This is the outer case of a starter solenoid. It is fixed to a 3 mm steel flange and must hold a steel end plate, 52 mm across, with its faces 57 and 61 mm from the flange. The plate has four notches, 5 mm wide and 0.8 mm deep, at 90 degree steps. A steel ring 52.2 mm across, with a 1 mm chamfer round the outside of its foot, props the plate from the case's floor, and a 27 mm tube ends in a hole in the floor's middle. Outside the plate, a rubber ring of 2 mm cord, centred at radius 24.75 mm, seals a cap against the case. The cap's 46.6 mm spigot passes inside, and its skirt, 54.5 mm in bore, passes outside. Nuts on the cap put 5 N m of torque into the plate. The case sees road splash. The shop draws sheet up to 1 mm, and 100,000 cases are needed a year.

A thin case can be closed by rolling its own edge, so I deep-draw it from 0.8 mm DC01 steel, within the shop's 1 mm. At 54 mm outside it has a 52.4 mm bore, which takes ring and plate and goes inside the skirt. The 27.2 mm floor hole is pierced after drawing, so that the draw cannot stretch it.

The lip is rolled over the plate down to a 47 mm bore. That leaves it flat from radius 23.5 to 25.8 mm, just enough for the rubber ring, which covers 23.75 to 25.75. Friction under the lip alone is no sure hold against torque, so the wall is staked into the plate's four notches, each stake 5 mm wide. 5 N m at 25.6 mm is 49 N on each. The stakes lie below the lip, clear of the seal. The outer floor radius is 2.4 mm, three thicknesses, for the draw. The case is welded to the flange, then zinc plated.

The model, in OpenSCAD:

```openscad
// Can.

$fn = 96;

FLANGE_T = 3;
CAN_D = 54;
CAN_R = 2.4;
CAN_T = 0.8;
CAN_HOLE = 27.2;
LIP_D = 47;
LIP_R = 0.4;
NOTCH_ANGLES = [20, 110, 200, 290];
NOTCH_W = 5;
NOTCH_DEPTH = 0.8;
DENT_AT = 62.8;
DENT_H = 1.4;
PLATE_AT = 60;
PLATE_D = 52;
PLATE_T = 4;
LIP_AT = PLATE_AT + PLATE_T;
NOTCH_R = PLATE_D / 2 - NOTCH_DEPTH;

r = CAN_D / 2;
bore = r - CAN_T;
lip = LIP_AT - FLANGE_T;
top = lip + CAN_T;
top_r = CAN_T + LIP_R;

ARC_STEPS = 8;
eps = 0.1;

// An outline that is symmetric about x, from its upper half.
function both_sides(half) = concat(
    half,
    [for (i = [len(half) - 1 : -1 : 0]) [half[i].x, -half[i].y]]
);

// Points of an arc about a centre, from angle a to angle b.
function arc(centre, radius, a, b) = [
    for (i = [0 : ARC_STEPS])
        let (t = a + (b - a) * i / ARC_STEPS)
        centre + radius * [cos(t), sin(t)]
];

module shell() {
    rotate_extrude()
        polygon(concat(
            [[CAN_HOLE / 2, 0]],
            arc([r - CAN_R, CAN_R], CAN_R, -90, 0),
            arc([r - top_r, top - top_r], top_r, 0, 90),
            [[LIP_D / 2, top], [LIP_D / 2, lip]],
            arc([bore - LIP_R, lip - LIP_R], LIP_R, 90, 0),
            arc([r - CAN_R, CAN_R], CAN_R - CAN_T, 0, -90),
            [[CAN_HOLE / 2, CAN_T]]
        ));
}

module notch(half, width) {
    translate([0, 0, DENT_AT - FLANGE_T])
        rotate([90, 0, 0])
            linear_extrude(width, center = true)
                polygon(both_sides(half));
}

module key() {
    notch([[NOTCH_R, CAN_T / 2], [bore + 0.3, DENT_H / 2 + 0.6]], NOTCH_W);
}

module dent() {
    notch(
        [[NOTCH_R + CAN_T, 0.1], [r, DENT_H / 2], [r + eps, DENT_H / 2]],
        NOTCH_W - 2 * CAN_T
    );
}

difference() {
    union() {
        shell();
        for (angle = NOTCH_ANGLES)
            rotate(angle) key();
    }
    for (angle = NOTCH_ANGLES)
        rotate(angle) dent();
}
```
